- Supports a lid's foam gasket along one end wall of an electrics box.
- Datum: the outer face of the box's front wall, and the plane on which the gasket lies.
- The front wall has a flange in that plane, which ends 24 behind the datum. The slope of the rear panel would meet the plane 199.5 behind it, but the panel's edge stops 1.5 below the plane, 201 behind the datum. The gasket must be carried across the gap between them.
- The end wall stands 1.5 above the plane.
- A motor driver is lowered into the box past this part. Its side is 13 from the end wall.
- The squeezed foam presses with roughly 60 N along the whole length.
- Splashed from outside; the box is welded, sealed and painted.
- 800 a year, one at each end of the box.

The gasket needs a flat, unbroken seat, and the end wall offers only its edge. Folding a flange on the wall would mean a bend that has to end exactly at the front flange and the slope. A separate flat strip, laser-cut from 1.5 mm S235 and welded to the wall, is simpler to fit.

The strip is 12 wide. That gives the foam a proper seat and still lets the motor driver pass with 1 mm to spare.

It is 174.5 long, from the end of the front flange to 1 mm short of the line where the rear panel's slope would meet the plane. That leaves a seam of about 1.8 mm to the panel's edge, which is sealed.

The foam's pressure bends it by next to nothing: 60 N at 6 mm from the wall gives about 6 MPa.

CAD program (CadQuery, mm):

```python
"""Lid ledge, about its middle, which lies 111.25 behind the front wall's outer face. Its length runs along y, and the gasket lies on its upper face, z = 1.5."""

import cadquery as cq

SKIN = 1.5  # sheet of the box and of this strip
RAIL_TOP = 529
BOX_FRONT = 132
BOX_REAR = 407
BOX_KNEE = 452
BOX_FLANGE = 24
BOX_TOP = RAIL_TOP - SKIN
LEDGE_W = 12
BOX_CREST = BOX_REAR - BOX_TOP + BOX_KNEE
LEDGE_Y = (BOX_FRONT + BOX_FLANGE, BOX_CREST - 1)

result = cq.Workplane("XY").rect(LEDGE_W, LEDGE_Y[1] - LEDGE_Y[0]).extrude(SKIN)
```
